If the limit switches of a rail-mounted hoist fail, something at each end of the rail has to catch its trolley.

- The rail is a steel tube 50 mm wide and 100 mm high, with a running strip 80 × 10 mm on top. Heights below are from the strip's upper face.
- The trolley's flat end plate, 120 mm wide, reaches from 10 to 109 mm.
- A bought rubber buffer, 50 mm in diameter and 30 mm long, has to meet that plate near its middle. It has an M10 stud 12 mm long.
- The loaded trolley weighs 285 kg and arrives at 0.36 m/s, which is 18.5 J. With the limit switches dead its motor still drives, and the wheel pushes with up to 700 N before it slips: another 8.4 J over 12 mm. If the rubber gives those 12 mm, the force peaks at about 4.5 kN.
- The part goes on the cut end of the rail, in wet, corrosive air.
- 40 needed a year.

A flat plate across the rail's end does the whole job: it closes the tube and holds the buffer. It is laser-cut from 12 mm S235, 100 mm wide and 210 mm high, then welded on and painted with the track.

The M10 hole is 60 mm above the running face, level with the middle of the trolley's end plate. It is tapped through the full 12 mm, so the stud needs no nut. The plate ends 5 mm above the buffer's rim, which keeps the rubber fully backed.

The thickness follows from bending. The buffer pushes 70 mm above the top of the tube: 4.5 kN × 70 mm / (100 × 12² / 6) = 131 MPa, well below the 235 MPa yield. At 8 mm it would be 295 MPa, past yield.

The plate stands out 25 mm on each side of the tube and 10 mm below it, which gives the fillet weld a ledge to lie on.

CAD program (FreeCAD, mm):

```python
"""End stop. Origin at the middle of its lower edge, 120 below the running face, on the side toward the rail; y points up.
RAIL_TOP, RAIL_UNDER, STOP_Z and STOP_BUFFER_Z are heights above the floor."""

import FreeCAD as App
import Part
from FreeCAD import Vector

RAIL_TOP = 2035
RAIL_H = 100
STRIP_T = 10
RAIL_UNDER = RAIL_TOP - STRIP_T - RAIL_H
STOP_W, STOP_H, STOP_T, STOP_BUFFER_Z = 100, 210, 12, 2095
STOP_Z = RAIL_UNDER - 10

stop = Part.makeBox(STOP_W, STOP_H, STOP_T, Vector(-STOP_W / 2, 0, 0))
corners = [e for e in stop.Edges if abs(e.BoundBox.ZLength - STOP_T) < 0.01]
stop = stop.makeFillet(8, corners)

# M10 tapped through; thread at its major diameter
hole = Part.makeCylinder(10 / 2, STOP_T, Vector(0, STOP_BUFFER_Z - STOP_Z, 0))

result = stop.cut(hole)
Part.show(result)
```
